A robot charges by backing onto a dock. Its contact block needs a firm support behind the battery. Datum: the chassis floor's top, z up; y 0 is the block's back, y rearward.
- Block: 80 wide, 24 high, centred at z 66.5, reaching rearward; M4 threads in its back at x ±22.
- The dock's springs push it forward with 50 N.
- Floor: M5 threads at x ±47, y 17.
- The battery's rear face is at y -11, and battery clamps stand at x ±57.
- Block and support must come out with the battery in place and the cover off.
- Dry indoor use; 300 a year.

The battery leaves 11 mm in front of the block, too little for a tool. So the block is screwed to its bracket on the bench, and the two go in and out together.

The bracket is an angle of 3 mm S235, laser-cut, bent once and zinc-plated. Its web takes y -3 to 0. That leaves 8 mm to the battery, enough for the block's screw heads. The foot turns rearward, under the block.

The floor's screws at ±47 lie just outside the block's 80 mm, so a key reaches them from above. To hold them the bracket is 110 wide, which leaves 2 mm to each clamp.

The width also makes it stiff. Fifty newtons at 66.5 height give 3.3 N m on a section of 165 mm³, or 20 MPa, and the web yields by about 0.1 mm. The web ends at 80.5, 2 above the block.

The model, in build123d:

```python
"""Contact bracket. The charging contacts lie on its web at y = 0. Its screws stand clear of them, so that both come out with the battery in place."""

from build123d import *

SIDES = (1, -1)  # the robot's left (+x), then its right
FACET_Z = 97.5
CLEARANCE, BASE_T = 25, 6
FLOOR = CLEARANCE + BASE_T
SHEET_T = 3
BEND_R = 3
CONTACT_WEB_Y = 421
CONTACT_HOLES = 44
CONTACT_BRACKET_W, CONTACT_FOOT = 110, (47, 438)
CLEAR = {3: 3.4, 4: 4.5, 5: 5.5, 6: 6.6, 8: 9, 10: 11}
LOW = (Align.CENTER, Align.CENTER, Align.MIN)


def frame(at, z, x=None):
    return Plane(at, x_dir=x, z_dir=z).location


def rod(d, z0, z1, mode=Mode.ADD):
    """A cylinder on the z axis, at the current locations."""
    with Locations((0, 0, z0)):
        Cylinder(d / 2, z1 - z0, align=LOW, mode=mode)


def drilled(d, depth):
    rod(d, -depth, 0, Mode.SUBTRACT)


def bent_section(points, t, r):
    """The section of a bent strip: its one face runs through the points, and the metal lies to the left."""
    line = [Vector(*p) for p in points]
    ways = [(b - a).normalized() for a, b in zip(line, line[1:])]
    lefts = [Vector(-w.Y, w.X) for w in ways]
    mitres = [lefts[0], *((a + b) / (1 + a.dot(b)) for a, b in zip(lefts, lefts[1:])), lefts[-1]]
    back = [p + m * t for p, m in zip(line, mitres)]
    with BuildSketch() as section:
        Polygon(*[(p.X, p.Y) for p in line + back[::-1]], align=None)
        for k in range(1, len(line) - 1):
            inner, outer = (back[k], line[k]) if ways[k].dot(lefts[k - 1]) > 0 else (line[k], back[k])
            fillet(section.vertices().sort_by_distance(inner)[0], r)
            fillet(section.vertices().sort_by_distance(outer)[0], r + t)
    return section.sketch


CONTACT_FOOT_XY = [(side * CONTACT_FOOT[0], CONTACT_FOOT[1]) for side in SIDES]

with BuildPart() as bracket:
    section = bent_section([(-SHEET_T, FACET_Z + 14 - FLOOR), (-SHEET_T, 0), (CONTACT_FOOT[1] + 8 - CONTACT_WEB_Y, 0)], SHEET_T, BEND_R)
    extrude(Plane.YZ * section, amount=CONTACT_BRACKET_W / 2, both=True)
    with Locations(*[(x, y - CONTACT_WEB_Y, SHEET_T) for x, y in CONTACT_FOOT_XY]):
        drilled(CLEAR[5], SHEET_T)
    with Locations(*[frame((side * CONTACT_HOLES / 2, 0, FACET_Z - FLOOR), (0, 1, 0)) for side in SIDES]):
        drilled(CLEAR[4], SHEET_T)

result = bracket.part
```
